This back half of a small indoor robot's body carries its drives and battery; 50,000 are needed a year. Coordinates X/Y/Z start mid-axle, 53.5 mm above the floor, with X along the axle and Z forward, tilted 18° up: the front half meets it at Z 0 (Z 12 below Y −25), with screw bosses at ±37/72/14, ±58/−32/31 and ±22/−35/29; 107 mm wheels turn at X ±77.5, their rims starting at X ±71.8; a chassis seats at ±29/−17/−43 and ±29/58/−43; two 18 × 20 mm, 40 g slugs stand from ±49/4/−67.5. In a flat back at Z −73.5, a board seated at Z −66 (screws ±18/30, pin holes 19/39 and −20.5/24) shows 14 × 6 mm contacts at ±11.5/19, a switch at −9/27, a reset button at 9/27 and, behind a 26 × 9 mm window at 0/36.5, infrared receivers at ±5/35.5; a caster bearing's 9.8 mm square neck, loaded with 3 N, sits 33 mm up, 56 mm behind the axle, and the caster sweeps a 17 mm radius about it.

Nearly every neighbour can be reached along Z, so I mould the shell in ABS and open the mould that way. Walls are 2.4 mm. A lip 2 mm high, set 1.3 mm under the skin, locates the front half.

The six shell screws sink into 5.5 mm wells from behind and bear on 2 mm floors, so none shows from the front. The chassis stands on four slender posts, each braced four ways by gussets.

A drafted cup alone would grip a straight slug at its floor only. Each cup therefore clears its slug by at least 0.1 mm all round and holds it with eight straight crush ribs.

The caster's notch is open to the rear, so that it draws with the rest. In the flat back, moulded pins locate the board, a hollow post guides a pin onto the reset button, and a baffle parts the two receivers. Their ports are set outward, so each looks mainly to its own side.

The model, in FreeCAD:

```python
"""Rear shell."""

from math import cos, radians, sin, tan
import FreeCAD as App
import Part
from FreeCAD import Vector

LEAN = 18  # the shell's frame leans back by this
DRAFT, LEAD_IN = 0.6, 0.3  # of bosses, ribs and inner walls; chamfer of seats
SIDES = (1, -1)  # the robot's left (+X) and right
PILOT = 2.15
CLEAR = 2.9
BOSS = 5.4
WELL = 5.5
SMALL_PILOT = 1.7
SMALL_BOSS = 4
RIB_T = 1.1
DOWEL_D = 1.9
DOWEL_H = 2.6
WALL = 2.4
HALF_L = 82  # of the barrel
END_R, END_LOW = 53.5, 36  # its ends: radius, and depth below the axle
CHEST, SHOULDER, BELLY = 68, 84, 44.5  # its middle, from the axle
BACK = 82
WAIST = 14  # the widest line lies this far up
BELLY_SEAM, SEAM_RAMP = 12, 25  # the lower seam lies forward of the upper one; the parting steps inside the wheel arches
HEAD_R, HEAD_Y, NECK_BLEND = 53, 48.5, 10
UNDERSIDE = 12  # flat base above the floor
LIP = 2
LIP_DEPTH = 1.3
ARCH_R, ARCH_X = 55, 70.3
SHELL_SCREWS = [(s * x, y, z) for x, y, z in ((37, 72, 14), (58, -32, 31), (22, -35, 29)) for s in SIDES]  # X, Y, and Z where the bosses meet
TUBE = 8
TUBE_FLOOR = 2
PANEL_W, PANEL_H, PANEL_Y, PANEL_Z = 46, 28, 28, -73.5
WINDOW_W, WINDOW_H, WINDOW_R, WINDOW_T, WINDOW_Y = 26, 9, 2, 1, 36.5
PORT_FROM, PORT_TO, PORT_H = 5.8, 11.3, 6  # each infrared receiver looks through a port that is set outward: it sees 60 degrees of its own side and 11 of the other
STRIP_L = 14
STRIP_W = 6
STRIP_X = 11.5
STRIP_Y = 19
STRIP_GAP = 0.3
SWITCH_AT, RESET_AT, RESET_HOLE = (-9, 27), (9, 27), 2
SERVICE_SCREWS, SERVICE_PINS = [(s * 18, 30) for s in SIDES], [(19, 39), (-20.5, 24)]
WEIGHT_D = 18
WEIGHT_Z = -67.5
WEIGHT_SEAT = 13
CUP_WALL = 1.2
WEIGHTS = [(s * 49, 4) for s in SIDES]
WHEEL_D = 107
GRIP, CRUSH_RIBS, CRUSH_R = 0.1, 8, 0.8  # crush ribs: interference on the diameter, count and radius
LEGS, LEG_Z = [(s * 29, y) for s in SIDES for y in (-17, 58)], -43
SPIGOT = 1.5
GUSSET_SLOPE = 0.4
SERVICE_Z = -66
CASTER_Y = 56
NOTCH_R, NOTCH_TOP = 19.5, 33
SOCKET_NECK = 10
BODY = App.Placement(Vector(0, 0, WHEEL_D / 2), App.Rotation(Vector(1, 0, 0), 90 - LEAN))
UPRIGHT = BODY.inverse().toMatrix()  # the floor's frame, seen from the shells
Z_AXIS = Vector(0, 0, 1)


def taper(at, d, tip, root):
    """A drafted boss or core pin along Z: d across at its tip, and wider toward its root."""
    length = abs(root - tip)
    return Part.makeCone(d / 2, d / 2 + length * tan(radians(DRAFT)), length, Vector(at[0], at[1], tip), Vector(0, 0, root - tip))


def cored(at, d, mouth, end):
    """A drafted hole along Z: d across at its mouth, and narrower toward its end."""
    return taper(at, d - 2 * abs(end - mouth) * tan(radians(DRAFT)), end, mouth)


def lead_in(at, d, mouth, end):
    """The chamfer at the mouth of a bore along Z."""
    return Part.makeCone(d / 2 + LEAD_IN, d / 2 - LEAD_IN, 2 * LEAD_IN, Vector(at[0], at[1], mouth), Vector(0, 0, end - mouth))


def dowel(at, tip, root):
    """A moulded locating pin along +Z, with a chamfered tip."""
    pin = turned((0, root), (DOWEL_D / 2 + (tip - root - 0.6) * tan(radians(DRAFT)), root), (DOWEL_D / 2, tip - 0.6), (DOWEL_D / 2 - LEAD_IN, tip), (0, tip))
    return pin.translated(Vector(at[0], at[1], 0))


def outline(at, w, h, r, z):
    """A rectangle at height z, w by h, with corners of radius r."""
    x, y = w / 2 - r, h / 2 - r
    corners = [Vector(at[0] + i * x, at[1] + j * y, z) for i, j in ((1, 1), (-1, 1), (-1, -1), (1, -1))]
    if not r:
        return Part.makePolygon(corners + corners[:1])
    arcs = [Part.makeCircle(r, corner, Z_AXIS, 90 * i, 90 * i + 90) for i, corner in enumerate(corners)]
    edges = []
    for arc, following in zip(arcs, arcs[1:] + arcs[:1]):
        edges += [arc, Part.makeLine(arc.valueAt(arc.LastParameter), following.valueAt(following.FirstParameter))]
    return Part.Wire(edges)


def gusset(at, angle, length, tip, root):
    """A rib through a post along Z, turned by angle: so long at its tip, and spreading toward its root."""
    height = abs(root - tip)
    rib = Part.makeLoft([
        outline(at, length, RIB_T, 0, tip),
        outline(at, length + 2 * height * GUSSET_SLOPE, RIB_T + 2 * height * tan(radians(DRAFT)), 0, root),
    ], True, True)
    return rib.rotated(Vector(at[0], at[1], 0), Z_AXIS, angle)


def rod(at, d, start, end):
    """A plain cylinder along Z."""
    return Part.makeCylinder(d / 2, abs(end - start), Vector(at[0], at[1], min(start, end)))


def ribbed(d, end, mouth):
    """A seat along Z for a slug d across: clear and drafted all round, but for the straight crush ribs that grip it."""
    rib = rod(((d - GRIP) / 2 + CRUSH_R, 0), 2 * CRUSH_R, end, mouth)
    ribs = [rib.rotated(Vector(0, 0, 0), Z_AXIS, (i + 0.5) * 360 / CRUSH_RIBS) for i in range(CRUSH_RIBS)]
    return taper((0, 0), d + 0.2, end, mouth).cut(ribs)


def block(at, w, h, r, tip, root, draft=DRAFT, edge=0):
    """A drafted block along Z with round corners: w by h at its tip, whose edge may be rounded, and wider toward its root."""
    grow = abs(root - tip) * tan(radians(draft))
    body = Part.makeLoft([
        outline(at, w, h, r, tip),
        outline(at, w + 2 * grow, h + 2 * grow, r + grow if r else 0, root),
    ], True, True)
    if edge:
        body = body.makeFillet(edge, [e for e in body.Edges if abs(e.CenterOfMass.z - tip) < 0.01])
    return body


def turned(*points):
    """A solid of revolution about Z from its half section (r, z)."""
    section = Part.makePolygon([Vector(r, 0, z) for r, z in points + points[:1]])
    return Part.Face(section).revolve(Vector(0, 0, 0), Z_AXIS, 360)


def skin_point(along, around, depth=0):
    """A point of the barrel, depth under its surface. along: -90 to 90 from end to end; around: 0 at the chest, 90 at the top."""
    full, c, s = cos(radians(along)), cos(radians(around)), sin(radians(around))
    front, back, top, low = (end - depth / 2 + (middle - end - depth / 2) * full for end, middle in ((END_R, CHEST), (END_R, BACK), (END_R, SHOULDER), (END_LOW, BELLY)))
    waist, under = WAIST * full, ((1 - s) / 2) ** 4  # the underside is flatter than the rest
    return Vector((HALF_L - depth) * sin(radians(along)), waist + (top - waist) * s + (top - 2 * waist - low) * under, c * (front + back + (front - back) * c) / 2 + BELLY_SEAM * under)


def dome(radius):
    """A ball about the head's centre."""
    return Part.makeSphere(radius, Vector(0, HEAD_Y, 0))


def skin(depth):
    """Barrel and head as one solid, depth under the outside."""
    sections = []
    for along in range(-90, 91, 10):
        curve = Part.BSplineCurve()
        curve.interpolate(
            Points=[skin_point(along, around, depth) for around in range(-90, 270, 15)],
            PeriodicFlag=True,
            Parameters=[float(i) for i in range(25)],
        )
        sections.append(Part.Wire([curve.toShape()]))
    body = Part.makeLoft(sections, True, False, False, 8).fuse(dome(HEAD_R - depth))
    if not depth:
        neck = [e for f in body.Faces if isinstance(f.Surface, Part.Sphere) for e in f.Edges]
        body = body.makeFillet(NECK_BLEND, neck)
    return body


def back_skin(depth):
    """The skin with its flat base, the caster's notch and the service panel."""
    sections = []
    for z, r in ((0, NOTCH_R + 1.5), (NOTCH_TOP + depth, NOTCH_R)):
        bow = Part.makeCircle(r + depth, Vector(0, CASTER_Y, z), Z_AXIS, 184, 356)
        first, last = bow.FirstParameter, bow.LastParameter
        start, end = bow.valueAt(first), bow.valueAt(last)
        sides = Part.makePolygon([end, end + bow.tangentAt(last) * 40, start - bow.tangentAt(first) * 40, start])
        sections.append(Part.Wire([bow] + sides.Edges))
    notch = Part.makeLoft(sections, True, True)
    rim = [e for e in notch.Edges if abs(e.CenterOfMass.z - NOTCH_TOP - depth) < 0.01]
    rim.sort(key=lambda e: e.CenterOfMass.y)
    notch = notch.makeFillet(WALL / 2 + depth, rim[:-1]).transformed(UPRIGHT)

    base = Part.makeBox(300, 300, 30, Vector(-150, -150, UNDERSIDE + depth - 30)).transformed(UPRIGHT)
    body = skin(depth).cut(base).cut(notch)
    if depth == WALL:  # the inside corner where the notch's walls meet the shell
        walls, creases = Part.makeCompound(notch.Faces), Part.makeCompound(notch.Edges)
        corner = []
        for e in body.Edges:
            middle = Part.Vertex(e.valueAt((e.FirstParameter + e.LastParameter) / 2))
            if middle.distToShape(walls)[0] < 0.01 and middle.distToShape(creases)[0] > 0.01:
                corner.append(e)
        body = body.makeFillet(WALL / 2, corner)
    return body.cut(block((0, PANEL_Y), PANEL_W + 2 * depth, PANEL_H + 2 * depth, 4 + depth, PANEL_Z + depth, -BACK - 5, draft=5, edge=WALL / 2 + depth))


def behind(shift=0):  # the seam runs over the back of head and shoulders, where the mould parts
    """All that lies behind the shells' parting, moved forward by shift."""
    points = [(150, shift), (0, shift), (-SEAM_RAMP, BELLY_SEAM + shift), (-150, BELLY_SEAM + shift), (-150, -150), (150, -150), (150, shift)]
    return Part.Face(Part.makePolygon([Vector(-150, y, z) for y, z in points])).extrude(Vector(300, 0, 0))


def arches():
    """The room of both wheels; its floor is a flat cone, which drafts the slots in the belly."""
    well = turned((0, ARCH_X - 2), (ARCH_R, ARCH_X), (ARCH_R, 150), (0, 150))
    return [well.transformed(App.Placement(Vector(0, 0, 0), App.Rotation(Vector(0, 1, 0), s * 90) * App.Rotation(Z_AXIS, -90)).toMatrix()) for s in SIDES]


far, inner = -BACK - 5, PANEL_Z + WALL
lip_skin = back_skin(LIP_DEPTH)

inside = [taper((x, y), TUBE, z, far) for x, y, z in SHELL_SCREWS]
for at in LEGS:  # the chassis' posts, each braced four ways
    post = taper(at, BOSS, LEG_Z, far).fuse([gusset(at, angle, TUBE, LEG_Z - SPIGOT - 0.3, PANEL_Z) for angle in (0, 90)])
    inside.append(post.cut([cored(at, PILOT, LEG_Z, far), lead_in(at, PILOT, LEG_Z, far)]))
for at in WEIGHTS:  # a cup with crush ribs, and a cross in its floor to stop on
    mouth = WEIGHT_Z + WEIGHT_SEAT
    cup = taper(at, WEIGHT_D + 0.5 + 2 * CUP_WALL, mouth, far)
    cup = cup.cut([ribbed(WEIGHT_D, WEIGHT_Z, mouth).translated(Vector(at[0], at[1], 0)), lead_in(at, WEIGHT_D + 0.2, mouth, far), cored(at, WEIGHT_D - 1, WEIGHT_Z, far)])
    cross = [block(at, w, h, 0, WEIGHT_Z, far) for w, h in ((WEIGHT_D, RIB_T), (RIB_T, WEIGHT_D))]
    inside.append(cup.fuse(cross).removeSplitter())
inside += [taper(at, SMALL_BOSS, SERVICE_Z, PANEL_Z) for at in SERVICE_SCREWS] + [dowel(at, SERVICE_Z + DOWEL_H, PANEL_Z) for at in SERVICE_PINS]
inside.append(taper(RESET_AT, SMALL_BOSS, SERVICE_Z - 2.2, PANEL_Z))  # guides a pin onto the reset button
inside.append(block((0, WINDOW_Y), 1.2, WINDOW_H, 0, SERVICE_Z - 0.5, PANEL_Z))  # baffle between the infrared receivers
inside = Part.makeCompound(inside).common(lip_skin)

shell = back_skin(0).common(behind())
shell = shell.fuse(lip_skin.common(behind(LIP)))
shell = shell.cut(back_skin(WALL))
shell = shell.cut(arches())
shell = shell.fuse(inside)
shell = shell.cut([taper((x, y), WELL, z - TUBE_FLOOR, far) for x, y, z in SHELL_SCREWS] + [rod((x, y), CLEAR, z - 3, z) for x, y, z in SHELL_SCREWS])
shell = shell.cut([cored(at, SMALL_PILOT, SERVICE_Z, inner - 1.1) for at in SERVICE_SCREWS])
shell = shell.cut(Part.makeBox(SOCKET_NECK, SOCKET_NECK, 4 * WALL, Vector(-SOCKET_NECK / 2, CASTER_Y - SOCKET_NECK / 2, NOTCH_TOP - 2 * WALL)).transformed(UPRIGHT))
shell = shell.cut(block((0, WINDOW_Y), WINDOW_W + 0.3, WINDOW_H + 0.3, WINDOW_R + 0.15, PANEL_Z + WINDOW_T, PANEL_Z - 1))
shell = shell.cut([block((s * (PORT_FROM + PORT_TO) / 2, WINDOW_Y), PORT_TO - PORT_FROM, PORT_H, 1, inner + 0.5, PANEL_Z) for s in SIDES])
shell = shell.cut(block(SWITCH_AT, 5.2, 2.6, 0.5, inner + 0.5, PANEL_Z - 1))
shell = shell.cut([block((s * STRIP_X, STRIP_Y), STRIP_L + 2 * STRIP_GAP, STRIP_W + 2 * STRIP_GAP, 0.5, inner + 0.5, PANEL_Z - 1) for s in SIDES])
shell = shell.cut(rod(RESET_AT, RESET_HOLE, PANEL_Z - 1, SERVICE_Z))

result = shell
Part.show(result)
```
